A ball-throwing head swings ±10° on a short vertical shaft, which joins its steel yoke to two bearings below.

1. Datum: the yoke's underside, z = 0, up positive.
2. The yoke is 5 mm thick, with a 12.1 mm centring hole and six countersunk M5 screws on a 52 mm circle.
3. Bearings: two 25 x 47 x 12 angular contact, from z = -6.5 to -18.5 and from -20.5 to -32.5, with a 2 mm spacer between.
4. An M8 screw with a 28 mm washer clamps both inner rings from below.
5. Fixed screw heads reach up to z = -6.3 around the bearings.
6. Every throw pushes the yoke with 430 N, 148 mm above the datum.
7. 2,000 a year; dry outdoor air.

With so little height I make flange and journal in one piece, turned from a sawn C45 billet and zinc plated. A welded flange could warp, and both seats must run true.

At the upper bearing's top face the throw's moment is 430 N x 154.5 mm = 66 N m. A solid 25 mm section has 1,534 mm³, so it sees 43 MPa. The M8 hole ends below that place.

The journal is 24.98 mm, so the bearings slide on. It ends 0.3 mm short of the lower ring's lower face, which makes the washer clamp the rings and not the shaft.

A 32 mm shoulder, 1 mm high, bears on the inner ring only. The 64 mm flange above it is 5.5 mm thick and clears the fixed screw heads by 0.8 mm. It is tapped right through for the six M5 screws. An 11.9 mm pilot centres the yoke.

The model, in FreeCAD:

```python
"""Pan shaft. The yoke's underside, the brief's z = 0, lies at z = 48 here."""

import math

import FreeCAD as App
import Part
from FreeCAD import Vector

YOKE_Z = 48
PAN_BEARING = (25, 47, 12)
PAN_BEARING_Z = (15.5, 29.5)
SHAFT_FLANGE = 64
SHAFT_SCREW_R = 26
PAN_SHAFT_THREAD = 18
JOURNAL_7005 = 24.98
PAN_DRAW = 0.3


def polar(r, angle):
    return r * math.cos(math.radians(angle)), r * math.sin(math.radians(angle))


def half_section(points):
    """A face of (radius, z) points, to be revolved about Z."""
    corners = [Vector(r, 0, z) for r, z in points]
    return Part.Face(Part.makePolygon(corners + corners[:1]))


def pierce(shape, d, places, depth=8):
    """Round holes through a thin wall, centred on the places."""
    return shape.cut([Part.makeCylinder(d / 2, depth, p - Vector(0, 0, depth / 2)) for p in places])


SHAFT_SCREWS = [Vector(*polar(SHAFT_SCREW_R, 60 * k), 0) for k in range(6)]


def tapped_hole(d, face, way, depth):
    """The section of a blind hole from the axis to its mouth; the drill goes four pitches past the thread."""
    pitch = {4: 0.7, 5: 0.8, 6: 1, 8: 1.25}[d]
    core, floor = (d - pitch) / 2, face + way * (depth + 4 * pitch)
    return [(0, floor), (core, floor), (core, face + way * depth), (d / 2, face + way * depth), (d / 2, face)]


def pan_shaft_section():
    """The bearings' side and the yoke's side, each from its end face inward."""
    low, seat, top, r, rim = PAN_BEARING_Z[0] + PAN_DRAW, PAN_BEARING_Z[1] + PAN_BEARING[2], YOKE_Z + 3, JOURNAL_7005 / 2, SHAFT_FLANGE / 2
    return [(r - 0.5, low), (r, low + 0.5), (r, seat), (16, seat), (16, seat + 1), (rim, seat + 1), (rim, YOKE_Z)], [(5.45, top), (5.95, top - 0.5), (5.95, YOKE_Z), (rim, YOKE_Z)]


journal, pilot = pan_shaft_section()
section = half_section([*journal[:-1], *pilot[::-1], (0, pilot[0][1]), *tapped_hole(8, journal[0][1], 1, PAN_SHAFT_THREAD)])
shaft = section.revolve(Vector(0, 0, 0), Vector(0, 0, 1), 360)
shaft = pierce(shaft, 5, [p + Vector(0, 0, YOKE_Z - 2.5) for p in SHAFT_SCREWS], depth=7)

result = shaft
Part.show(result)
```
